- Closes the underside of a robot arm's base, keeping dust and fingers away from a motor and belt.
- The base stands on a flat surface. Its underside has a round recess, Ø175 mm and 4.5 mm deep, centred on the datum axis.
- Four M4 threads open in the recess floor at x = ±40, y = ±69 mm. The screws are button heads, 2.2 mm high.
- The motor ends 2.5 mm above the recess floor.
- Nothing may touch the surface that the base stands on.
- No load except its own weight and handling; dry factory air.
- 400 a year.

The plate only has to cover a hole, so the height decides it. The recess is 4.5 mm deep and a screw head takes 2.2 mm, which leaves 2.3 mm for sheet and clearance. I use 1.52 mm aluminium 5052: the heads then end 0.78 mm above the stand.

It stays flat, without a pressed rib, because the motor is only 2.5 mm above it. A plain Ø174 mm disc leaves 0.5 mm all round in the recess, so it drops in without fitting. Four Ø4.5 mm holes take the M4 screws.

Disc and holes are laser-cut in one go, with no tool to pay for, and then painted. The piece weighs about 97 g (238 cm² × 0.152 cm × 2.68 g/cm³).

The model, in FreeCAD:

```python
"""Bottom plate."""

import FreeCAD as App
import Part
from FreeCAD import Vector

CLEAR = {4: 4.5}

BOTTOM_D, BOTTOM_SHEET = 174, 1.52
BOTTOM_SPOTS = [Vector(x, y, 0) for x in (-40, 40) for y in (-69, 69)]

plate = Part.makeCylinder(BOTTOM_D / 2, BOTTOM_SHEET)
cut_outs = [Part.makeCylinder(CLEAR[4] / 2, BOTTOM_SHEET, p) for p in BOTTOM_SPOTS]

result = plate.cut(cut_outs)
Part.show(result)
```
